- Two of these tie the side walls of a robot's torso together across the open front. Each also carries a guide for the computer's front edge.
- Datum: midway between the walls, level with their front edges; x across, y backward, z up. The lower strap is fitted upside down, so its z points down.
- Walls: inner faces at x ±24.5, each with a 2.7 mm hole at y 7, z 0. Screws come from outside.
- Guide: lies behind the strap, 39 mm long and 6 mm high, with M2.5 threads at x -15, 0 and 15, z -1.5. Its screws come from the front.
- Keep within z ±6: the flanges of the torso's floor, against the same walls, end 6 mm below the lower strap's middle, and the computer's sockets, which begin 6.5 mm above it, must stay reachable.
- A fall, taken as 40 g, puts about 13 N on the guide.
- Needed: eight a year.

With only 13 N on it, the strap's real task is holding the walls apart at the right width. A narrow U of 2 mm 5052-H32 does that, laser-cut and folded, 49 mm across outside and 11 mm high.

The tabs run 12 mm back. Their screws sit 7 mm behind the face, far enough from the bend for a self-clinching M2.5 nut in a 4.2 mm hole, with 3.4 mm of metal above and below it. Fixed nuts matter because the second wall closes the torso.

The face has three 2.7 mm holes for the guide, 1.5 mm below the middle. Between the bends it is flat for 41 mm, so the 39 mm guide lies flush. Above them runs a row of six 2 mm holes.

The part in build123d (millimetres):

```python
"""Cross strap. The perforated face's back is y = 0."""

from build123d import *

SHEET, BEND = 2, 2  # every bracket's thickness and inside radius
CLEAR = {2: 2.2, 2.5: 2.7, 3: 3.2}
CLINCH_HOLE = 4.2  # for M2.5 self-clinching nuts
TORSO_IN = 24.5
TORSO_FRONT = -38
STRAP_W = 11
STRAP_TAB = 12
STRAP_SCREW_Y = -31
STRAP_HOLES, STRAP_HOLE_PITCH, STRAP_BOLTS, STRAP_BOLT_DROP = 6, 5.2, (-15, 0, 15), 1.5


def outline(*corners):
    """A polygon through corners (x, y) or (x, y, radius)."""
    with BuildSketch() as sketch:
        with BuildLine():
            Polyline(*[corner[:2] for corner in corners], close=True)
        make_face()
        for x, y, radius in (corner for corner in corners if len(corner) > 2):
            fillet(sketch.vertices().sort_by_distance((x, y, 0))[0], radius)
    return sketch.sketch


def holes(points, diameter):
    with BuildSketch() as sketch:
        with Locations(*points):
            Circle(diameter / 2)
    return sketch.sketch


def channel(inside, floor, top, middle=0):
    """The section of a folded U, whose web has its inner face at floor."""
    a, b, t = middle - inside / 2, middle + inside / 2, SHEET
    return outline((a - t, top), (a - t, floor - t, BEND + t), (b + t, floor - t, BEND + t), (b + t, top), (b, top), (b, floor, BEND), (a, floor, BEND), (a, top))


THROUGH = dict(amount=200, both=True, mode=Mode.SUBTRACT)

with BuildPart() as strap:
    extrude(channel(2 * (TORSO_IN - SHEET), 0, STRAP_TAB), amount=STRAP_W / 2, both=True)
    fillet(strap.edges().filter_by(Axis.X).group_by(Axis.Y)[-1], 2)
    with BuildSketch(Plane.XZ):
        with Locations((0, STRAP_W / 2 - 3)):
            with GridLocations(STRAP_HOLE_PITCH, 0, STRAP_HOLES, 1):
                Circle(1)
        with Locations(*[(x, -STRAP_BOLT_DROP) for x in STRAP_BOLTS]):
            Circle(CLEAR[2.5] / 2)
    extrude(**THROUGH)
    extrude(Plane.YZ * holes([(STRAP_SCREW_Y - TORSO_FRONT, 0)], CLINCH_HOLE), **THROUGH)

result = strap.part
```
